A grill basket is turned over during cooking, and its lid then becomes the floor. This is the crosswise member of the lid's mesh, eighteen per lid at 12 mm spacing: 900,000 a year.

Put the datum at the member's own middle, y across the lid and z up. The lid's frame passes under both ends: 4 mm wire, centred at y = ±68, z = -2.2. Ten 1.4 mm lengthwise wires also pass under it, centred at z = -0.9, every 12.5 mm out to y = ±56.25. It is welded to all twelve, and each weld sinks 0.5 mm. The frame's outside is at y = ±70, and nothing should stick out beyond that.

Upside down, each one carries 0.56 N of a kilo of food, or twice that in a shake.

Since it lies on top of everything it is welded to, it can stay dead straight: 1.4 mm steel wire, 138 mm long, straightened and cut.

The ends stand at y = ±69. That is 1 mm past the frame wire's centre. A full weld mark would reach 1.3 mm, so each end weld keeps about nine tenths of its area, plenty for the 0.6 N that it carries in a shake. It is also 1 mm short of the frame's outside, so no tip catches a hand that slides along the side. A hand that closes over the edge does meet the tips, for they are cut square and stand 0.9 mm above the frame's top. Their burrs must be brushed off before the lid is painted.

In a shake, 1.1 N spread over the 136 mm between the frame's sides gives 19 N mm. At a saddle, with 0.9 mm of wire left and the weld metal ignored, that is about 165 MPa. The cold-drawn C9D wire stands 500 MPa, but the weld's heat softens it at the saddles. Even fully soft it stands about 200 MPa, so it still holds.

The twelve saddles on the underside are the weld marks, ten for the lengthwise wires and two for the frame. All the welds are made together on the multi-point welder.

The model, in CadQuery:

```python
"""Lid cross wire."""

import cadquery as cq

WIDTH = 140
FRAME_D = 4
MESH_D = 1.4
SET_DOWN = 0.5  # a wire sinks this far onto the wire that it is resistance-welded to
ON_FRAME, ON_MESH = [(d + MESH_D) / 2 - SET_DOWN for d in (FRAME_D, MESH_D)]  # between the centre lines at a weld
TRIM = 1  # a wire's end past its last crossing
LONG_COUNT, LONG_PITCH = 10, 12.5
LONG_YS = [(i - (LONG_COUNT - 1) / 2) * LONG_PITCH for i in range(LONG_COUNT)]
RIM_Y = (WIDTH - FRAME_D) / 2

wire = cq.Workplane("XZ").circle(MESH_D / 2).extrude(RIM_Y + TRIM, both=True)

long_wires = (
    cq.Workplane("YZ")
    .pushPoints([(y, -ON_MESH) for y in LONG_YS])
    .circle(MESH_D / 2)
    .extrude(MESH_D, both=True)
)
frame_wires = (
    cq.Workplane("YZ")
    .pushPoints([(y, -ON_FRAME) for y in (-RIM_Y, RIM_Y)])
    .circle(FRAME_D / 2)
    .extrude(MESH_D, both=True)
)

result = wire.cut(long_wires).cut(frame_wires)
```
